Inside a ball joint that leads a precision slide, a spring must keep the ball seated in its socket, so that no play reaches the slide. This part passes the spring's force to the ball. Heights are from the ball's centre.

- Ball: 6 mm, polished steel, turning and leaning up to 25 degrees
- Bore above it: 6.1 mm up to height 4.5, where a wider thread begins
- Spring: 4.6 mm outside, resting on the part at height 7.2, where it gives 5 N. Normal use lifts the ball with 4.5 N at most.
- A fixed post ends at height 7.5, with a 5 mm bore for the spring. When the operator lifts hard against the stop, the part is driven onto this end with 240 N.
- Runs dry, indoors; 100 a year

It has to slide on polished steel without grease and take a hard push now and then. Acetal does both. I turn it from ground 6 mm rod, so the outside needs no cutting and already slides in the 6.1 mm bore; the lathe only makes the cone and parts it off.

A 90 degree cone touches the ball along a ring 4.2 mm across. That centres the ball and leaves it free to turn and lean, which a flat face would not do. The body is 5.7 mm long, and its lower 3 mm are guided by the bore.

Its flat top carries the spring and stops 0.3 mm short of the post, so the ball can lift only that far. Then the post's end bears on a ring from 5 to 6 mm across, 8.6 mm²: 240 / 8.6 = 28 MPa, less than half of what acetal yields at.

The part in FreeCAD (millimetres):

```python
"""Joint plunger. Its 90 degree cone presses the ball into the socket."""

import math
import FreeCAD as App
import Part
from FreeCAD import Vector

JOINT_BALL_D = 6
PLUNGER_Z = (1.5, 7.2)

(foot, top), radius, apex = PLUNGER_Z, JOINT_BALL_D / 2, JOINT_BALL_D / math.sqrt(2)
base = Vector(0, 0, foot)
plunger = Part.makeCylinder(radius, top - foot, base)
plunger = plunger.cut(Part.makeCone(apex - foot, 0, apex - foot, base))

result = plunger
Part.show(result)
```
